- The patient's vest buckles to the exoskeleton's back here, one part a side, 100 a year.
- Datum: the lower of two M8 bolts; the other is 126 mm above it. The bolts clamp this part between 16 mm spacers and the feet of a handle.
- Handle feet: from 10 mm behind the bolt line to 14 mm ahead; heights -12 to 12 and 117 to 147.
- A 2.5 mm lead passes through at 3 mm forward, 138.5 mm up, in a grommet for a 6.5 mm hole, 6 mm long.
- The vest has 45 mm webbing, 2 mm thick, looped round the part ahead of the handle. Its height varies by 90 mm between patients.
- Load: 500 N forward from the webbing.
- Hands grip the handle just behind. Wiped with disinfectant.

The webbing needs a bar to loop round and room to shift in height. I mill a flat C from 6 mm 6061-T6 plate, the grommet's length, and anodise it. Its two faces are alike, so one part fits both sides.

A slot 8 mm wide and 144 mm long has round ends, so it is straight for 136 mm and lets 45 mm webbing move 91 mm. In front of it is a strip 9 mm wide. With both ends held, 500 N bends it most from a third of the way along: the moment is 500 N × 144 mm × 4 / 27 = 10.7 N m. On 77.5 mm³ that is 138 MPa, half the alloy's yield of 276 MPa.

On sharp edges the loaded webbing would chafe through. So the edges round the slot and round the whole outline have a 1 mm radius on both faces. It costs the strip little: with sharp edges it would have 81 mm³ and 132 MPa.

Two ears run back under the handle's feet and carry the 9 mm bolt holes. They reach at least 1 mm past the feet above and below, so the feet bear fully, inside the rounded edges. Between the ears the plate is cut away for the fingers that grip the handle. The outer corners are rounded, 12 mm at the front.

The model, in build123d:

```python
"""Strap rail. The slotted bar that the vest's straps go round, with two ears under the handle.

x points forward and z up; the datum, the lower bolt, lies at x = -176, z = 149.
"""

import math
from build123d import *

CLEARANCE = {3: 3.4, 4: 4.5, 5: 5.5, 6: 6.6, 8: 9, 10: 11}
GROMMET_D = 6.5
STRAP_RAIL_THICK = 6
HANDLE_X = -174
HANDLE_BOLT_Z = (149, 275)
HANDLE_BOLT_X = HANDLE_X - 2
STOP_LEAD_Z = 287
STOP_GROMMET = (HANDLE_X + 1, STOP_LEAD_Z + 0.5)
ADD = Mode.ADD
CUT = Mode.SUBTRACT
UNIT = {"x": Vector(1, 0, 0), "y": Vector(0, 1, 0), "z": Vector(0, 0, 1)}


def spot(axis, point, level):
    """A point of a sketch that lies square to the axis: (y, z) across x, (x, z) across y, (x, y) across z."""
    a, b = point[:2]
    return Vector({"x": (level, a, b), "y": (a, level, b), "z": (a, b, level)}[axis])


def box(a0, a1, b0, b1, radius=0):
    return [(a0, b0, radius), (a1, b0, radius), (a1, b1, radius), (a0, b1, radius)]


def outline(axis, corners, level):
    """A face through corners (a, b) or (a, b, radius)."""
    points, ends = [spot(axis, c, level) for c in corners], []
    for k, corner in enumerate(corners):
        here, radius = points[k], corner[2] if len(corner) > 2 else 0
        back, ahead = (points[k - 1] - here).normalized(), (points[(k + 1) % len(points)] - here).normalized()
        half = math.radians(back.get_angle(ahead)) / 2
        reach = radius / math.tan(half)
        ends.append((here + back * reach, here + (back + ahead).normalized() * (radius / math.sin(half) - radius), here + ahead * reach) if radius else (here,))
    edges = []
    for this, following in zip(ends, ends[1:] + ends[:1]):
        edges += [Edge.make_three_point_arc(*this)] if len(this) == 3 else []
        edges += [Edge.make_line(this[-1], following[0])] if (following[0] - this[-1]).length > 1e-5 else []
    return Face(Wire(edges))


def prism(axis, corners, lo, hi, mode=ADD):
    extrude(outline(axis, corners, lo), hi - lo, dir=UNIT[axis], mode=mode)


def section(steps):
    """Half the section of a round piece from (diameter, z) or (diameter, z, chamfer)."""
    points, corners = [Vector(s[0] / 2, s[1]) for s in steps], []
    for k, step in enumerate(steps):
        beside = (points[k - 1], points[(k + 1) % len(points)]) if len(step) > 2 else ()
        corners += [points[k] + (other - points[k]).normalized() * step[2] for other in beside] or [points[k]]
    return [(p.X, p.Y) for p in corners]


def holes(axis, centres, level, way, steps):
    """Holes that enter at a level and run one way along the axis; steps are (diameter, depth) down the wall."""
    tool = Solid.revolve(outline("y", section([(0, 0), *steps, (0, steps[-1][1])]), 0), 360, Axis.Z)
    add([tool.moved(Plane(spot(axis, c, level), z_dir=UNIT[axis] * way).location) for c in centres], mode=CUT)


def plain(d, depth):
    return [(d, 0), (d, depth)]


def clear(m, depth):
    return plain(CLEARANCE[m], depth)


half, (low, high) = STRAP_RAIL_THICK / 2, (136, 298)
with BuildPart() as part:
    prism("y", [(-189, low, 6), (-136, low, 12), (-136, high, 12), (-189, high, 6), (-189, 263, 6), (-162, 263, 6), (-162, 163, 6), (-189, 163, 6)], -half, half)
    prism("y", box(-153, -145, low + 9, high - 9, 4), -half, half, CUT)
    fillet([e for f in part.faces().filter_by(Axis.Y) for e in f.edges()], 1)  # the loaded webbing would chafe through on sharp edges
    holes("y", [(HANDLE_BOLT_X, z) for z in HANDLE_BOLT_Z], half, -1, clear(8, 2 * half))
    holes("y", [STOP_GROMMET], half, -1, plain(GROMMET_D, 2 * half))

result = part.part
```
